- Carries a machine's worktable through the floor of an oil tank, so that the thin floor bears no weight.
- Six support one table, at x = -270, 0 and 270 mm and y = ±120 mm from its centre.
- Below: the machined top of an iron slide, with ribs 32 mm wide under the supports. Above: the table's flat underside, solid to 28 mm from each support's axis.
- The tank floor is 3 mm S235 sheet and lies on the slide. It can be cut to suit, and the joint must be oil-tight.
- An M10 screw runs down each axis from table to slide and clamps with about 25 kN.
- Table load 4,900 N, which may stand over one support.
- Oil stands up to 337 mm above the slide and must not reach the screw hole. O-ring: 14 x 3 mm.
- The table top ends 961 mm above the workshop floor plus this part's height; the limit is 1,100 mm.
- 1,200 a year.

The table needs a solid path to the slide, so each pad is a plain steel ring that stands on the iron and passes through the tank floor. S235 welds well to the floor sheet.

The outside is 32 mm, the full width of the rib below. The 11 mm bore clears the M10 screw.

Pad and floor both lie on the slide, so the weld has to go on top. A height of 7.5 mm leaves 4.5 mm above the sheet for the seam and raises the table little.

A seat 20 mm across and 2.3 mm deep in the upper face holds the O-ring. Metal meets metal, and the depth alone sets the squeeze: 0.7 / 3 = 23 %. The face left round it is 490 mm², so clamping and load give (25,000 + 4,900) / 490 = 61 MPa.

The pads are turned, then both faces are ground, six as a set. Unequal heights would bend the table as its screws pull down. The faces stay free of paint.

The model, in OpenSCAD:

```openscad
// Table pad. Six are ground as a set and welded tight into the tank's floor; the table stands on them, and an O-ring in each seals its screw's hole.

$fn = 96;

clearance_m10 = 11;
table_pad_d = 32;
table_pad_h = 7.5;
table_seal_bore = 14;
table_seal_cord = 3;
table_seal_seat = 2.3;

stock = 0;
eps = 0.01;

seat_d = table_seal_bore + 2 * table_seal_cord;
seat = table_pad_h - table_seal_seat;
top = table_pad_h + stock;

difference() {
    translate([0, 0, -stock])
        cylinder(d = table_pad_d, h = top + stock);
    translate([0, 0, -stock - eps])
        cylinder(d = clearance_m10, h = top + stock + 2 * eps);
    translate([0, 0, seat])
        cylinder(d = seat_d, h = top - seat + eps);
}
```
